Two jaws of a microplate gripper travel in opposite directions along y, and this piece guides and stops them. Datum: z = 0 is the top of the flat plate beneath it, on which the sliders run; x = y = 0 is the middle.

Each jaw has a ground stainless slider, 21.91 wide, 3.44 high and 24 long, which moves between 0.3 and 46.8 from the middle. A tongue, 6.4 wide and 13.5 long with its corners rounded to 0.5, rises from it to the jaw, whose underside passes at z = 7.2. The tongue's inner end must travel from y = 8.5 to 31, no further.

The pads push each jaw with 18 N along y, 104 mm above the slider and 51 mm to one side.

M2.5 screws go down into the housing at (±13.5, ±13.5). The plate beneath needs screws from below at (±13.5, ±33.5). Dowels of 3 mm rise 4 mm at (14, -6) and (-14, 22). A housing wall stands at x = -17.6. Greased, indoors. Yearly need: 100.

The pads' long lever sets the load: 18 x 104 / 24 = 78 N, up at one end of the slider and down at the other. A greased steel slider on hard anodised aluminium takes that, so the guide is milled from 6061 and hard anodised.

It is 35 x 94 x 7 mm, long enough to cover the sliders at both ends of travel and 0.2 mm clear of the jaws. The channel is 22 x 3.5 mm, which gives 0.06 mm of play in height and 0.09 mm at the sides before coating. A roof of 3.5 mm remains.

Each slot is 7.5 mm wide, so the tongue never rubs its sides and the slider alone guides. It runs from y = 8.5 to 44.5, so its ends stop the tongue after 22.5 mm.

The housing screws sink into bores 2.7 mm deep, because the jaws pass over them. The plate's screws thread directly into the rails. The dowel holes are blind and reamed to 3.02 mm. They and the threads are plugged during anodising: a coat of 0.025 mm, half of which grows outward, would close the holes to 2.995 mm and keep the dowels out.

CAD program (CadQuery, mm):

```python
"""Guide. The sliders run under its roof; the slot ends stop the jaws."""

import cadquery as cq

SCREW = 2.5
CLOSE_HOLE = 2.7
DOWEL_D = 3
DOWEL_SLIP = 3.02
LEAD_IN = 0.3
REAM_RUNOUT = 0.6
GUIDE_W, GUIDE_L = 35, 94
GUIDE_T = 7
GUIDE_SCREWS, KEEPER_SCREWS = ([(sx * 13.5, sy * y) for sx in (-1, 1) for sy in (-1, 1)] for y in (13.5, 33.5))
GUIDE_BORE_D, GUIDE_BORE_DEPTH = 4.7, 2.7
SLOT_W, SLOT_Y0 = 7.5, 8.5
SLOT_Y1 = 44.5
SLOT_R = 1.1  # the slot's rounded corners
CHANNEL_W, CHANNEL_H = 22, 3.5
DOWELS, DOWEL_HOLE_DEPTH = [(14, -6), (-14, 22)], 4.5
ON_FLOOR = (True, True, False)


def above(body, z, points):
    """Places for holes that go down from height z."""
    return body.copyWorkplane(cq.Workplane("XY", origin=(0, 0, z))).pushPoints(points)


def below(body, z, points):
    """Places for holes that go up from height z."""
    plane = cq.Plane(origin=(0, 0, z), xDir=(1, 0, 0), normal=(0, 0, -1))
    return body.copyWorkplane(cq.Workplane(plane)).pushPoints([(x, -y) for x, y in points])


def seat_hole(places, d, depth=None):
    """A hole with a lead-in chamfer."""
    return places.cskHole(d, d + 2 * LEAD_IN, 90, depth)


guide = (
    cq.Workplane("XY")
    .box(GUIDE_W, GUIDE_L, GUIDE_T, centered=ON_FLOOR)
    .cut(cq.Workplane("XY").box(CHANNEL_W, GUIDE_L, CHANNEL_H, centered=ON_FLOOR))
    .edges(cq.selectors.BoxSelector((-CHANNEL_W / 2 - 1, -1, -0.1), (CHANNEL_W / 2 + 1, 1, 0.1)))
    .chamfer(LEAD_IN)
)

slots = (
    cq.Workplane("XY")
    .rarray(1, SLOT_Y0 + SLOT_Y1, 1, 2)
    .rect(SLOT_W, SLOT_Y1 - SLOT_Y0)
    .extrude(GUIDE_T)
    .edges("|Z")
    .fillet(SLOT_R)
)
guide = guide.cut(slots)

guide = above(guide, GUIDE_T, GUIDE_SCREWS).cboreHole(CLOSE_HOLE, GUIDE_BORE_D, GUIDE_BORE_DEPTH)
guide = seat_hole(above(guide, GUIDE_T, KEEPER_SCREWS), SCREW)
guide = seat_hole(below(guide, 0, DOWELS), DOWEL_SLIP, DOWEL_HOLE_DEPTH)
guide = below(guide, 0, DOWELS).hole(DOWEL_D - 0.2, DOWEL_HOLE_DEPTH + REAM_RUNOUT)

result = guide
```
